Inside an optical plug, 850 nm light must pass between chips lying flat on a board and fibres running parallel to it. Take the board's top, on the middle line at the emitters' row, as datum. Four lasers lie at x 0.625 to 1.375 and four photodiodes at the mirrored places, pitch 0.25, their faces 0.25 up. Their driver dies reach forward to y -1.85 and sideways to x ±3.0, with fine bond wires over them. An MT ferrule's front face stands at y 1.8, its axis 1.7 up, with 0.7 mm guide holes 4.6 apart and fibres at 0.25. A spring clip, 7 wide and 0.2 thick, must hook over this part and press the ferrule on with about 4 N. The lid is 4.35 above the board. Expect 85 °C. Make 200,000 a year.

Light has to turn 90 degrees, and a 45 degree face does it without a coating: in polycarbonate, index about 1.57, total reflection starts near 40 degrees. One injection moulding then holds the mirror, both lens rows and the ferrule's guide pins in fixed relation.

The lower lenses have a 0.2 radius and sit 0.33 over the chips, near their focus of 0.2 / 0.57 = 0.35. Those facing the fibres have a 0.25 radius and a 0.4 gap. All are 0.24 across, to fit the 0.25 pitch.

A pocket about 0.6 deep clears dies and wires, and its rim, at least 1 mm wide, is glued to the board. Pins of 0.69 enter the ferrule's holes by 1.6 mm. The front face leans back 20 degrees to form a nose that the clip hooks under. The clip's back can bow into a 0.5 mm dish in the top, between two low ribs. A slide in the mould forms the ferrule side.

CAD program (CadQuery, mm):

```python
"""Lens block. The brief's datum, on the board's top at the emitters' row, lies here at x 0, y 35.5 (optic_y), z 3.25 (card_top)."""

from math import radians, sqrt, tan
import cadquery as cq

length = 72
edge = 0.3
core_draft = 1.5
play = 0.1
card_t = 1
card_z = 2.25
card_top = card_z + card_t
fibre_pitch = 0.25
optic_y = 35.5
optic_z = card_top + 1.7
array_h = 0.15
array_x = 1
carrier = (1.4, 0.8, 0.1)
channels = [s * (array_x + (k - 1.5) * fibre_pitch) for s in (-1, 1) for k in range(4)]
lens_w, lens_y, lens_top, lens_wall, mirror_h, clip_bow = 9.6, 28.8, optic_z + 1.7, 1.1, 0.5, 0.5
lens_d, die_lens_r, die_gap, fibre_lens_r, fibre_gap = 0.24, 0.2, 0.33, 0.25, 0.4  # arrays and fibre ends lie at their lenses' foci
ferrule_y = 37.3
pin_l = 1.6
pin_d = 0.7
pin_pitch = 4.6
clip_t = 0.2
clip_r = 0.8
clip_w = 7
clip_lean = radians(20)


def both_sides(half):
    """A whole outline from its right half."""
    return [*half, *[(-x, z) for x, z in reversed(half)]]


def drafted(width, y0, y1, depth, radius=0.2, corners=0.5):
    """A prism that stands on the XY plane and narrows away from it."""
    outline = cq.Sketch().rect(width, y1 - y0).vertices().fillet(corners)
    return (
        cq.Workplane("XY")
        .placeSketch(outline)
        .extrude(depth, taper=core_draft)
        .faces(">Z")
        .edges()
        .fillet(radius)
        .translate((0, (y0 + y1) / 2, 0))
    )


def sag(radius):
    """How far a lens stands out of its face."""
    return radius - sqrt(radius ** 2 - (lens_d / 2) ** 2)


foot_y, die_lens_z = lens_y + (lens_top - card_top) * tan(clip_lean), card_top + carrier[2] + array_h + die_gap
mirror_edges = [(optic_y + s * mirror_h / 2, optic_z + s * mirror_h / 2) for s in (-1, 1)]

# the clip snaps under its nose
lens = (
    cq.Workplane("YZ")
    .polyline([(foot_y, card_top), (ferrule_y, card_top), (ferrule_y, lens_top), (lens_y, lens_top)])
    .close()
    .extrude(lens_w / 2, both=True)
    .edges("|X")
    .edges("<Y")
    .fillet(clip_r)
)
lens = lens.intersect(
    cq.Workplane("XZ")
    .polyline(both_sides([(lens_w / 2 - 0.05, card_top), (lens_w / 2, lens_top - clip_r), (lens_w / 2 - 0.02, lens_top)]))
    .close()
    .extrude(-length)
)

# ribs beside the clip
ribs = (
    cq.Workplane("XY", origin=(0, optic_y - 2, lens_top))
    .pushPoints([(s * (clip_w / 2 + 0.7), 0) for s in (-1, 1)])
    .rect(1, 5)
    .extrude(clip_t)
    .edges("|Z")
    .fillet(edge)
)
lens = lens.union(ribs)

# the clip's back bows into it
clip_pocket = (
    drafted(clip_w + 2 * play, foot_y + 0.5, ferrule_y + 1, clip_bow)
    .rotate((0, 0, 0), (0, 1, 0), 180)
    .translate((0, 0, lens_top))
)
lens = lens.cut(clip_pocket)

# room for the dies
die_pocket = drafted(
    lens_w - 2 * lens_wall, foot_y + lens_wall, optic_y + 0.8, die_lens_z + sag(die_lens_r) - card_top
).translate((0, 0, card_top))
lens = lens.cut(die_pocket)

# the foot of the pocket's rear wall is the 45 degree mirror
mirror_pocket = (
    cq.Workplane("YZ")
    .polyline([(optic_y - 1.2, optic_z - mirror_h / 2), *mirror_edges, (optic_y + 0.3, lens_top), (optic_y - 2, lens_top)])
    .close()
    .extrude(max(channels) + 0.6, both=True)
    .edges("|X")
    .edges("<Z")
    .edges("<Y")
    .fillet(0.5)
)
lens = lens.cut(mirror_pocket)

fibre_pocket = (
    cq.Workplane("XZ", origin=(0, ferrule_y, optic_z))
    .rect(3.4, 1)
    .extrude(fibre_gap + sag(fibre_lens_r))
    .edges("|Y")
    .fillet(edge)
)
lens = lens.cut(fibre_pocket)

for x in channels:
    die_lens = cq.Workplane("XY").sphere(die_lens_r, direct=cq.Vector(0, 1, 0))
    fibre_lens = cq.Workplane("XY").sphere(fibre_lens_r)
    lens = lens.union(die_lens.translate((x, optic_y, die_lens_z + die_lens_r)))
    lens = lens.union(fibre_lens.translate((x, ferrule_y - fibre_gap - fibre_lens_r, optic_z)))

# MT guide pins
pins = (
    cq.Workplane("XZ", origin=(0, ferrule_y, optic_z))
    .pushPoints([(-pin_pitch / 2, 0), (pin_pitch / 2, 0)])
    .circle(pin_d / 2 - 0.005)
    .extrude(-pin_l)
    .faces(">Y")
    .edges()
    .chamfer(0.1)
)
lens = lens.union(pins)

result = lens
```
